- Joins a robot's plastic wheel to its gearmotor's shaft, and lets the wheel come off alone.
- Datum: the motor's mounting face; distances run outward along the shaft.
- Shaft: 4 mm, ends at 12.5. From 3.5 on it has a flat 1.5 from the axis.
- Screw heads beside the shaft end at 3.9; they reach in to 5.7 from the axis.
- Wheel: hexagonal socket from 25 to 31, 12.2 across flats at its floor. Its corners are rounded R1.2 and the edge of its floor R0.9. An M4 screw along the axis clamps it and reaches in to 24.
- Loads: 0.44 N m of torque, both ways; 114 N across the axis at 23.5.
- Indoor dust; 2,000 a year.

Hexagon bar of 12 mm already has the wheel's drive flats, so I saw the hub from it and turn only the rest. Brass C360 cuts and taps quickly, which counts at 2,000 a year.

The hub is 26 mm long. It starts 5 mm from the motor's face, 1.1 mm clear of the screw heads, and ends on the socket's floor. The last 8 mm stay hexagonal and the shank is turned to 11.5 mm.

The socket is rounded inside, and a sharp hexagon would jam in it. So the corners are turned to 13.5 mm, where the socket leaves about 13.7, and the nose is chamfered to 10.2 mm to clear the rounding at the floor.

A 4 mm bore, 9 mm deep, takes 7.5 mm of shaft. An M3 cross hole 4 mm from the end puts a set screw on the flat, with 3.75 mm of brass for its thread. From the other end, 10 mm of M4 thread takes the wheel's screw, which engages 7 mm.

CAD program (CadQuery, mm):

```python
"""Hub. z runs from the motor to the wheel; z = 0 is the hub's end, 5 mm out from the motor's mounting face."""

import math

import cadquery as cq

HEX_AF = 12  # 12 mm hobby wheel hexagon
HUB_L = 26
HUB_D = 11.5
HUB_HEX_L = 8
HUB_BORE_L = 9
HUB_THREAD_L = 10
HUB_CHAMFER = 0.5
HUB_NOSE = 10.2  # clears the fillet at the socket's floor
HUB_CORNER_D = 13.5  # clears the socket's rounded corners
SET_SCREW_Z = 4
SHAFT_D = 4


c, corner = HUB_CHAMFER, HUB_CORNER_D / 2
shoulder, tail = HUB_L - HUB_HEX_L, HUB_L - HUB_THREAD_L
turned = [(SHAFT_D / 2 + c, 0), (HUB_D / 2 - c, 0), (HUB_D / 2, c), (HUB_D / 2, shoulder), (corner, shoulder), (corner, HUB_L + HUB_NOSE / 2 - corner),
          (HUB_NOSE / 2, HUB_L), (2 + c, HUB_L), (2, HUB_L - c), (2, tail), (3.3 / 2, tail), (3.3 / 2, HUB_BORE_L), (SHAFT_D / 2, HUB_BORE_L), (SHAFT_D / 2, c)]
set_screw = cq.Workplane("XZ").center(0, SET_SCREW_Z).circle(3 / 2).extrude(-HUB_D)

hub = (
    cq.Workplane("XY")
    .polygon(6, HEX_AF / math.cos(math.pi / 6))
    .extrude(HUB_L)
    .intersect(cq.Workplane("XZ").polyline(turned).close().revolve(360, (0, 0), (0, 1)))
    .cut(set_screw)
)

result = hub
```
